- Upstream cover of a flooded underwater thruster. It smooths the inflow and keeps weed off the shaft's end. 180 a year.
- Datum: nozzle's middle on the shaft's axis; upstream is minus z.
- It sits on the motor base: 40 mm across up to z = −28.5, then a 37 mm step to the face at z = −30. The face takes 2.9 mm thread-forming screws 14 mm each side of the axis.
- A collar 14 mm across turns inside, from z = −31.9 to −37.9; the shaft ends at −38.9.
- A 6.3 mm cable leaves the face 12 mm from the axis, a quarter turn from the screws. It must turn out sideways with a bend radius of 19 mm.
- The collar's space must flood and drain. Fresh and sea water. Of a vehicle's six thrusters, four lie level, with the cable leaving to the side, and two stand tip down.

The cable decides this shape. It comes out inside the hub's outline and has to bend outwards in 19 mm, so the cone has an open slot 7 mm wide that follows the bend. The cone drops over a cable that is already potted in place, and the same slot floods the space round the collar.

A curved slot and deep screw wells would take several settings on a mill; in printed nylon powder they come with the form.

The outside starts flush with the base at 40 mm and closes in a smooth curve to the tip at z = −66. A skirt 1.5 mm deep fits over the step with 0.2 mm all round and centres the cone. The room for the collar is 15.5 mm across, 0.75 mm clear, and ends 1.7 mm beyond the shaft. A 3 mm hole through the tip drains the room where the thruster stands tip down; air leaves there by the slot.

In a level thruster the slot alone wouldn't quite flood or drain the room. It then lies at the side and reaches 3.5 mm above and below the axis, but the room reaches 7.75 mm, so about 0.2 ml of air would stay at the top, and as much water at the bottom after a dive. So a 3 mm hole leads from the room into each screw well, square to the axis at z = −39; in a level thruster the wells lie straight above and below the room. The holes just fit between the screws' heads, which reach z = −37.4, and the room's floor at −40.6.

The screws bear on 5 mm of nylon at the foot of their wells, so short 13 mm screws do.

The part in build123d (millimetres):

```python
"""Nose cone."""

from build123d import *

CLEAR = {2: 2.4, 3: 3.4, 4: 4.5, 5: 5.5, 6: 6.6}
SIDES = (-1, 1)
POST_BORE = 6.2
HUB_R = 20
BASE_Z = (-30, -18)
BASE_STEP = (18.5, 1.5)
SLEEVE_FLANGE = (14, 1.5)
TIP_HOLE_D = 3
VENT_D, VENT_Z = 3, -39  # between the nose screws' heads and the floor of the collar's room
COLLAR_D, COLLAR_L, COLLAR_PLAY = 14, 6, 0.4  # it is set with a feeler gauge to 0.5 of end play in all, as water and warmth lengthen the nylon base
COLLAR_Z = BASE_Z[0] - SLEEVE_FLANGE[1] - COLLAR_PLAY - COLLAR_L
NOSE_TIP, NOSE_SCREW_R, NOSE_SEAT = -66, 14, -35
LEAD_R, LEAD_WAY, LEAD_BEND = 12, 7, 19  # the lead bends out through the side of the nose cone


def facing(origin, way):
    """A place whose z points out of a face."""
    return Plane(origin, z_dir=way).location


def rod(d, z0, z1, at=(0, 0), mode=Mode.ADD):
    with Locations((*at, (z0 + z1) / 2)):
        Cylinder(d / 2, abs(z1 - z0), mode=mode)


NOSE_SCREWS = [(0, s * NOSE_SCREW_R) for s in SIDES]

rim = BASE_Z[0] + BASE_STEP[1]
with BuildPart() as nose:
    with BuildSketch(Plane.XZ):
        with BuildLine():
            Polyline((0, NOSE_TIP), (0, rim), (HUB_R, rim), (HUB_R, NOSE_SEAT - 3))
            Spline((HUB_R, NOSE_SEAT - 3), (13, NOSE_TIP + 9), (0, NOSE_TIP), tangents=((0, -1), (-1, 0)))
        make_face()
    revolve(axis=Axis.Z)
    rod(2 * BASE_STEP[0] + 0.4, BASE_Z[0], rim, mode=Mode.SUBTRACT)
    rod(COLLAR_D + 1.5, COLLAR_Z - 2.7, rim, mode=Mode.SUBTRACT)
    rod(TIP_HOLE_D, NOSE_TIP, rim, mode=Mode.SUBTRACT)
    with BuildSketch(Plane.XZ):  # an open slot for the lead, through which the collar's room floods
        with Locations((LEAD_R + LEAD_BEND, BASE_Z[0])):
            Circle(LEAD_BEND + LEAD_WAY / 2)
        with Locations((0, BASE_Z[0])):
            Rectangle(LEAD_R, 2 * COLLAR_L, align=(Align.MIN, Align.CENTER))
    extrude(amount=LEAD_WAY / 2, both=True, mode=Mode.SUBTRACT)
    with Locations([facing((*p, NOSE_TIP), (0, 0, -1)) for p in NOSE_SCREWS]):
        CounterBoreHole(CLEAR[3] / 2, POST_BORE / 2, NOSE_SEAT - NOSE_TIP)
    with Locations((0, 0, VENT_Z)):  # from the collar's room into both screw wells, for air and water in a level thruster
        Cylinder(VENT_D / 2, 2 * NOSE_SCREW_R, rotation=(90, 0, 0), mode=Mode.SUBTRACT)

result = nose.part
```
